- Closes the back of a connector's hard nose, so that PVC moulded behind it stays out of the spring contacts.
- Datum: the nose's face and centre. The recess runs from 17.0 to 19.5 mm deep: 19.4 wide, 11 high, upper corners cut 3.3, lower ones rounded 1.5.
- Three contact necks pass through, centred 7 to either side and 2 below centre (roofs down), and 2 above centre (roof up). Each is a channel of 0.5 strip, 3.5 wide outside; its roof is 3.3 from its centre and its sides come back to 0.8.
- Over each roof the nose keeps a land 6 wide, starting 1.5 from the neck's centre.
- In front of its neck each contact is a channel of the same width and roof, but with deeper sides, which reach 3.7 past its centre, away from the roof. They end 16.9 deep, and there the contact can bear on the cover.
- Entering pins push each contact back with up to 16 N while they spread its lips.
- Crimps, 3 wide, follow from 22 to 26 deep, 4.5 above and below centre. They must not touch while being sealed in.
- Yearly need 2,000,000.

Flame-retardant PA6, injection moulded, insulates and withstands the PVC melt.

The plate fills the recess's 2.5 mm depth and is 0.1 mm oversize, so it stays put until the PVC behind locks it. A 0.3 mm chamfer leads it in. Its front face backs the contacts' channels and takes the 16 N push.

Slots clear the necks by 0.1 mm a side. Between them, tongues 2.3 mm wide fill the hollow of each neck, which leaves only narrow gaps where melt freezes. The contacts can be laid on these tongues before the cover is pressed home.

A T-shaped rib, 2 mm thick, 11 wide and 4.5 long, stands on the back. Over the first 2 mm of the crimps it parts earth from the other two, and those from each other. It also gives the press tool something to push on. The rib has 0.5° of draft.

The model, in CadQuery:

```python
"""Insert cover."""

import math
import cadquery as cq

DRAFT = 0.5
STRIP_T = 0.5
PRESS = 0.1
LEAD_IN = 0.3
NOSE_L = 19.5
POLE_PITCH = 14
EARTH_OFFSET = 4
SOCKETS = {"Line": (POLE_PITCH / 2, -EARTH_OFFSET / 2, 180), "Neutral": (-POLE_PITCH / 2, -EARTH_OFFSET / 2, 180), "Earth": (0, EARTH_OFFSET / 2, 0)}  # y, z, the contact's turn
FOLD_R = 1
CHANNEL_W = 2.5
CHANNEL_X = -16.9
ROOF_Z = 2.8
NECK_LEG = 1
ARM_RELIEF = 1.8
PLAY = 0.1
NOTCH_W = 6
NOTCH_Z = 1.5
RECESS = (19.4, 11, 3.3, 1.5)
BARRIER_W, BARRIER_T, BARRIER_L = 11, 2, 4.5
COVER_X = CHANNEL_X - PLAY


def across(x):
    """The plane at x, with y to the right and z up."""
    return cq.Workplane("YZ", origin=(x, 0, 0))


def keyed_block(width, height, corner, radius):
    """The C13 outline, as thick as the cover: two chamfers above, two radii below."""
    return (
        across(-NOSE_L)
        .rect(width, height)
        .extrude(COVER_X + NOSE_L)
        .edges("|X and >Z")
        .chamfer(corner)
        .edges("|X and <Z")
        .fillet(radius)
    )


def arch(leg, grow=0, width=CHANNEL_W, roof=ROOF_Z, radius=FOLD_R):
    """The room under a channel's roof, down to leg below its folds."""
    height = radius + leg + grow
    return (
        across(-NOSE_L)
        .center(0, roof + grow - height / 2)
        .rect(width + 2 * grow, height)
        .extrude(COVER_X + NOSE_L)
        .edges("|X and >Z")
        .fillet(radius + grow)
    )


def notch(play=0):
    """Where a contact's neck passes the cover."""
    return (
        across(-NOSE_L)
        .center(0, NOTCH_Z - play + NOTCH_W / 2)
        .rect(NOTCH_W + 2 * play, NOTCH_W)
        .extrude(COVER_X + NOSE_L)
    )


def tee(inset=0):
    """The corners of the barrier's T, drawn in by inset."""
    w = BARRIER_W / 2 - inset
    t = BARRIER_T / 2 - inset
    h = RECESS[1] / 2 - inset
    return [(-w, t), (w, t), (w, -t), (t, -t), (t, -h), (-t, -h), (-t, -t), (-w, -t)]


def barrier():
    """A T on the cover's back, which parts the three crimps and by which the cover is pushed home."""
    return (
        across(-NOSE_L)
        .polyline(tee())
        .close()
        .workplane(offset=-BARRIER_L)
        .polyline(tee(BARRIER_L * math.tan(math.radians(DRAFT))))
        .close()
        .loft(ruled=True)
    )


def make_insert_cover():
    # Pressed into the recess behind the contacts' channels; the melt drives it onto its seat, and then locks it there
    cover = keyed_block(RECESS[0] + PRESS, RECESS[1] + PRESS, *RECESS[2:])
    cover = cover.faces(">X").edges().chamfer(LEAD_IN)
    # slots for the necks' sides, and between them tongues that keep the PVC out
    gap = notch(PLAY).union(arch(NECK_LEG + PLAY, STRIP_T + PLAY)).cut(arch(ARM_RELIEF, -PLAY))
    for y, z, turn in SOCKETS.values():
        cover = cover.cut(gap.rotate((0, 0, 0), (1, 0, 0), turn).translate((0, y, z)))
    return cover.union(barrier())


result = make_insert_cover()
```
